Each sweeper in a fleet carries its number at the back, on the outside of the stainless litter hopper. Design the plate that bears it.

- The number needs a clear field of at least 180 × 120 mm, on a light ground.
- The hopper's rear face is upright and flat over 176 mm of height and 604 mm of width. The sheet bends away above and below.
- The plate's middle lies 98 mm above the lower end of the flat.
- The hopper is 2 mm sheet and holds wet litter, so it may not be pierced.
- It is hosed down, and swings out over containers several times a day.
- Hands pass close to it when the hopper is cleaned.
- Quantity: 200 a year.

The plate carries no load. It has to stay flat, bright and attached. I cut it by laser from 1.5 mm aluminium 5052, which doesn't rust under damaged paint, then tumble it and powder coat it in a light colour.

At 204 × 136 mm it leaves a margin of 12 mm at the sides and 8 mm above and below the number's field. It ends 10 mm below the upper bend and 30 mm above the lower one, so the whole back lies on flat sheet.

It has no holes. Adhesive over the full back holds it and leaves the hopper closed. The corners are rounded at 6 mm and the tumbled edges are smooth, so neither a hand nor a container's rim catches on them.

The part in FreeCAD (millimetres):

```python
"""Rear plate."""

import FreeCAD as App
import Part
from FreeCAD import Vector


def make_rear_plate():
    x, y, t, radius = 102, 68, 1.5, 6
    flat = Part.makeBox(2 * x, 2 * y, t, Vector(-x, -y, 0))
    upright = [e for e in flat.Edges if e.BoundBox.ZLength > t / 2]
    return flat.makeFillet(radius, upright)


result = make_rear_plate()
Part.show(result)
```
